- Throws open the cover of a drinking lid once it is unlatched. One per lid, 300,000 a year.
- The cover turns 142° about a pin. It weighs about 15 g with its centre some 35 mm from the pin, so it resists with 5 N·mm at most. Some push must be left at the open stop.
- Room: a ring-shaped space round the pin, 3.9 mm inside and 6.0 mm outside, 4.4 mm long between the lid's lug and the cover's ear.
- Angles about the pin, from the front over the top: the lug's slot meets the coil at 230° and takes a leg up to 3.8 mm long. The cover's slot meets it at 65° when shut and 207° when open, and takes a leg of 7 to 8 mm.
- Wet, washed at 60 °C, opened many times a day.

The room is a narrow ring round a pin, which suits a torsion spring. I coil it from 0.5 mm stainless 301 spring wire at 5.1 mm mean diameter: 5.6 mm outside in a 6.0 mm space.

Just over seven turns fit the length at a pitch of 0.52 mm, nearly touching. The rate is E·d⁴/(64·D·n) = 190,000 × 0.0625 / (64 × 5.1 × 7.02) = 5.2 N·mm per radian. Closing through 142° therefore adds 13 N·mm, more than twice what the cover's weight needs. Coiled to the shape it has on the open cover, with its moving leg at 207°, the spring would have no push left at the stop. Its free shape, which the model shows, therefore has the moving leg at 222°, 15° beyond the open position; the leg is turned back into its slot as the cover is fitted. That leaves 5.2 × 0.26 = 1.35 N·mm at the stop, and about 14 N·mm with the cover shut.

The moment when shut bends the wire to about 1,150 MPa; hard-drawn spring wire bears this and plain soft stainless would not. Closing also tightens the coil, to about 4.3 mm inside, still clear of the 3.9 mm post.

The legs are straight and leave the coil at a tangent: 3.5 mm in the lug and 7.5 mm in the cover. After coiling the spring is stress relieved.

The model, in CadQuery:

```python
"""Cover spring, in its free shape; with the cover open, its moving leg is held back by PRELOAD.

Z runs along the pin, from the lug to the cover's ear. The fixed leg meets the coil on +X, which is 230 degrees
in the brief; the brief's angles run clockwise seen from +Z.
"""

import cadquery as cq

OPEN, PRELOAD = 142, 15  # PRELOAD: degrees still wound up at the open stop
WIRE, COIL_R, COILS, COIL_PITCH, FOOT, FOOT_ANGLE, ARM, ARM_ANGLE = 0.5, 2.55, 7, 0.52, 3.5, 230, 7.5, 65
COIL_ANGLE = 360 * COILS + FOOT_ANGLE - ARM_ANGLE - OPEN - PRELOAD
COIL_L = COIL_PITCH * COIL_ANGLE / 360
FOOT_TIP = (COIL_R, -FOOT, 0)
ARM_TIP = (cq.Location((0, 0, 0), (0, 0, 1), COIL_ANGLE) * cq.Location((COIL_R, ARM, COIL_L))).toTuple()[0]

coil = cq.Wire.makeHelix(COIL_PITCH, COIL_L, COIL_R).Edges()[0]
path = cq.Wire.assembleEdges(
    [
        cq.Edge.makeLine(cq.Vector(*FOOT_TIP), coil.startPoint()),
        coil,
        cq.Edge.makeLine(coil.endPoint(), cq.Vector(*ARM_TIP)),
    ]
)

spring = (
    cq.Workplane("ZX", origin=FOOT_TIP)
    .circle(WIRE / 2)
    .sweep(cq.Workplane(obj=path), transition="transformed")
)

result = spring
```
